Two cables leave a robot's upper arm through its side plate and enter the elbow along the elbow's axis. They need a cover against snagging and wiping cloths.

- Datum: the elbow's axis and the plate's outer face. Distances run toward the shoulder.
- The cables are 3 and 2.5 mm thick. They come out of a 16 x 8 mm slot centred at 41 mm and bend into a hollow 8 mm stub on the axis, which ends 1 mm outside the face. They stand up to 10.5 mm off the face.
- The stub turns in a 16 mm bearing and must stay free.
- The plate has M3 threads at 17 and 41 mm, both 13 mm below the axis. Screws are M3 x 6.
- When the arm folds, a camera passes 14 mm from the face.
- 200 a year.

The cables need 10.5 mm and the camera leaves 14, so wall and clearance share 3.5 mm. I make the cover 12.5 mm high with a 1.6 mm wall: 10.9 mm inside, and 1.5 mm free to the camera.

Seen from the side it is a drop. Round the elbow its radius is 11 mm, or 9.4 inside, which clears the 16 mm bearing. It tapers to 7 mm radius at 45 mm, just past the middle of the slot. Nothing inside touches the stub.

Two lugs 3 mm thick reach down to the screws, outside the cable space. With M3 x 6 they leave 3 mm of thread, the plate's full thickness.

A thin hollow shape at 200 a year suits sintered PA12, which needs no tool. The outer edge is rounded at 2.5 mm, so a cloth does not catch.

CAD program (CadQuery, mm):

```python
"""Elbow cover. Hangs below z = 0, the side plate's outer face, and houses the cables between the slot and the elbow's axis.
That axis stands at X -145, Y 1092, which are the robot's y and z; X runs toward the shoulder, and the screws lie below the axis in Y."""

import math
import cadquery as cq

ELBOW = (-145, 1092)
CHEEK_T = 3
CAP_R = (11, 7)
CAP_TAIL = 45
CAP_H = 12.5
CAP_WALL = 1.6
ELBOW_SCREWS = ((-128, 1079), (-104, 1079))
CLEAR = {2: 2.2, 2.5: 2.8, 3: 3.4, 4: 4.5, 5: 5.5, 6: 6.6, 8: 9}  # clearance holes


def cap_outline(inset):
    """Round the elbow's bearing, and tapering to the cables' slot."""
    big, small = (r - inset for r in CAP_R)
    lean = math.asin((big - small) / CAP_TAIL)
    way = cq.Vector(math.sin(lean), math.cos(lean))
    a, b = way * big, cq.Vector(CAP_TAIL, 0) + way * small
    return (
        cq.Workplane("XY", origin=(*ELBOW, 0))
        .moveTo(a.x, a.y)
        .lineTo(b.x, b.y)
        .threePointArc((CAP_TAIL + small, 0), (b.x, -b.y))
        .lineTo(a.x, -a.y)
        .threePointArc((-big, 0), (a.x, a.y))
        .close()
    )


cover = cap_outline(0).extrude(-CAP_H).faces("<Z").edges().fillet(2.5)
ears = (
    cq.Workplane("XY")
    .pushPoints([(y, z + 5) for y, z in ELBOW_SCREWS])
    .slot2D(10 + 7.4, 7.4, 90)
    .extrude(-CHEEK_T)
)
holes = cq.Workplane("XY").pushPoints(ELBOW_SCREWS).circle(CLEAR[3] / 2).extrude(-CHEEK_T)

result = cover.union(ears).cut(cap_outline(CAP_WALL).extrude(-(CAP_H - CAP_WALL))).cut(holes)
```
